A flat rotary sensor measures the knee angle of a powered leg. It sits in an open pocket in an aluminium holder and must not work its way out.

Positions are from the sensor's axis:
- The sensor is 20 mm across and 5 mm thick, flush with the holder's outer face.
- Its turning centre, 8 mm across, and the shaft end inside it must stay free.
- The holder's face is 28 mm across, with an arm running downward. Two M2 threads lie in that arm, 8 mm to each side and 14 mm below the axis.
- Only the sensor's own weight and vibration act on the part.
- It must come off for sensor replacement.
- Three are needed a year, for dry indoor use.

The sensor's centre must stay free, so the part is a flat ring. Its 18 mm opening laps the 20 mm body by 1 mm all round and stays 5 mm clear of the turning centre. The outside is 26 mm, which rests on the holder and stays inside its 28 mm face.

Two ears, 5.5 mm wide, reach the M2 threads through 2.4 mm holes. Both point down because the threads are there. With such a small load, two screws on one side are enough to hold a stiff plate flat.

I laser cut it from 1.5 mm 7075 sheet, with no bends. The same metal as the holder avoids a corrosion couple between them.

CAD program (build123d, mm):

```python
"""Pot ring."""

from build123d import *

CLEAR = {2: 2.4, 2.5: 2.9, 3: 3.4, 4: 4.5, 5: 5.5, 6: 6.6, 10: 11}
POT_D = 20
CLIP_SHEET = 1.5
POT_RING = 26
POT_EARS = ((-8, -14), (8, -14))

with BuildPart() as part:
    with BuildSketch():
        Circle(POT_RING / 2)
        for ear in POT_EARS:
            SlotArc(Edge.make_line((0, 0), ear), 5.5)
        Circle(POT_D / 2 - 1, mode=Mode.SUBTRACT)
        with Locations(*POT_EARS):
            Circle(CLEAR[2] / 2, mode=Mode.SUBTRACT)
    extrude(amount=CLIP_SHEET)

result = part.part
```
